- Cushions the user's leg against the tube of a wheelchair legrest, just below the knee, and fills out a cloth sleeve.
- The tube is 32 mm in diameter, with a rib on each side that brings it to 34 mm across.
- The zipped sleeve goes round it, about 50 mm wide and 63 to 67 mm deep inside; its zip runs down the back.
- A moving gas spring and its release head come within about 34 mm of the tube's axis at the back.
- Free length on the tube: about 90 mm, above a hinge bolt that can only be drawn out upward, past this part.
- It must come off by hand for washing. 3,000 a year.

It has to come off sideways, since the tube's ends are not free. That calls for a soft profile with a slit, cut to length from a foam extrusion without a mould.

The bore is 31 mm for the 32 mm tube, so the foam grips without glue. A 3 mm slit down the back lets it open and peel off, for washing or to draw the hinge bolt. The slit faces the zip.

Outside it is an oval, 62 mm deep and 51 mm wide, slightly fuller than the sleeve's width so that closing the zip pulls the cloth smooth. The oval sits 3 mm forward of the tube: 18.5 mm of foam lies in front and 12.5 mm at the back, where it ends 28 mm from the axis. That leaves room for the cloth in front of the gas spring and its head. A length of 45 mm fits well within the free tube.

CAD program (CadQuery, mm):

```python
"""Padding."""

import cadquery as cq

leg_d = 32
padding_x = 3
padding_depth = 62
padding_w = 51
padding_l = 45
padding_slit = 3


def padding_section():
    """A foam profile that fills the sleeve's bulge, open under the zip so that it peels off."""
    return (
        cq.Sketch()
        .push([(padding_x, 0)])
        .ellipse(padding_depth / 2, padding_w / 2)
        .reset()
        .circle(leg_d / 2 - 0.5, mode="s")
        .push([(-padding_depth / 2, 0)])
        .rect(padding_depth, padding_slit, mode="s")
        .reset()
    )


padding = cq.Workplane("XY").placeSketch(padding_section()).extrude(padding_l)

result = padding
```
